- One of four equal cranks that let a mixer's tray circle without turning; throw 2 mm.
- Datum: the top face of a pair of fixed bearings 608 (8 × 22 × 7 mm), which reach 14 mm down.
- A third 608, on a parallel axis 2 mm away, lies from 10 to 17 mm up, in a cup whose roof is at 20.5 mm.
- The bearings' inner rings are 12.5 mm across at the face. Circlips lie directly on the lower pair and directly under the upper bearing; their lugs come within 7.2 mm of each bearing's axis.
- Must be located lengthwise in both directions. The lower end can be reached from below, the upper only before its cup goes on.
- 70 N sideways at the upper bearing, up to 80 N down, 2,500 rpm.
- 2,400 a year, all with the same throw.

The crank is turned from C45 bar: the pin on the bar's axis, the journal in jaws bored 2 mm off centre. The jaws, not the operator, set the throw, so all cranks come out alike.

Between the bearings stand two 12 mm discs, each 5 mm high and each centred on its own bearing. They touch only the inner rings and pass the circlip lugs by 1.2 mm. A single round disc wide enough to back both rings would reach at least 8 mm from each axis and hit the lugs.

Pin and journal are 0.01 mm under 8 mm, to slide into the rings. The journal is 13.5 mm long, 0.5 mm short of its bearings, so that a washer under an M5 screw clamps both rings. Each 608 may be 0.12 mm under its nominal width: on a journal only 0.2 mm short, a pair of 13.76 mm would stay 0.04 mm loose. At 13.5 mm the thinnest pair still reaches 0.26 mm past the journal's end. The pin has a groove for an E-clip above its bearing and ends 1 mm under the cup's roof.

The worst section is at the thread's end: (70 × 16.5 + 80 × 2) / 42 = 31 MPa.

CAD program (FreeCAD, mm):

```python
"""Idler crank."""

import FreeCAD as App
import Part
from FreeCAD import Vector

PITCH = {3: 0.5, 4: 0.7, 5: 0.8, 6: 1, 10: 1.5}
EDGE = 0.5  # chamfer on the ends of journal and pin
THROW = 2  # half of the 4 mm orbit
SLIP = 0.01
SMALL = (8, 22, 7)
CRANK_D, CRANK_STEP, CRANK_TAP, CRANK_END, CRANK_SHORT = 12, 5, 10.5, 2.5, 0.5  # a closed circlip's lugs clear the steps
E_CLIP = (6, 0.75)  # DIN 6799 groove and its width
CRANK_RISE = 2 * CRANK_STEP  # from the fixed bearings' top face to the upper bearing


def blind(spots, z, thread, depth):
    """Tapped holes running up from z, drilled three pitches deeper than the thread."""
    core, deep = (thread - PITCH[thread]) / 2, depth + 3 * PITCH[thread]
    holes = []
    for x, y in spots:
        holes.append(Part.makeCylinder(thread / 2, depth, Vector(x, y, z)))
        holes.append(Part.makeCylinder(core, deep, Vector(x, y, z)))
    return holes


def groove(d, width, z, x=0):
    ring = Part.makeCylinder(d, width, Vector(x, 0, z))
    return ring.cut(Part.makeCylinder(d / 2, width, Vector(x, 0, z)))


JOURNAL_R = (SMALL[0] - SLIP) / 2
CRANK_L = 2 * SMALL[2] - CRANK_SHORT  # the washer bears on the rings however thin they come out
CLIP_Z = CRANK_RISE + SMALL[2]
PIN_TOP = CLIP_Z + CRANK_END

journal = [
    Part.makeCone(JOURNAL_R - EDGE, JOURNAL_R, EDGE, Vector(0, 0, -CRANK_L)),
    Part.makeCylinder(JOURNAL_R, CRANK_L - EDGE, Vector(0, 0, EDGE - CRANK_L)),
    Part.makeCylinder(CRANK_D / 2, CRANK_STEP),
]
pin = [
    Part.makeCylinder(CRANK_D / 2, CRANK_RISE - CRANK_STEP, Vector(THROW, 0, CRANK_STEP)),
    Part.makeCylinder(JOURNAL_R, PIN_TOP - EDGE - CRANK_RISE, Vector(THROW, 0, CRANK_RISE)),
    Part.makeCone(JOURNAL_R, JOURNAL_R - EDGE, EDGE, Vector(THROW, 0, PIN_TOP - EDGE)),
]

crank = journal[0].multiFuse(journal[1:] + pin).removeSplitter()
crank = crank.cut(groove(*E_CLIP, CLIP_Z, THROW))
for hole in blind([(0, 0)], -CRANK_L, 5, CRANK_TAP):
    crank = crank.cut(hole)

result = crank.removeSplitter()
Part.show(result)
```
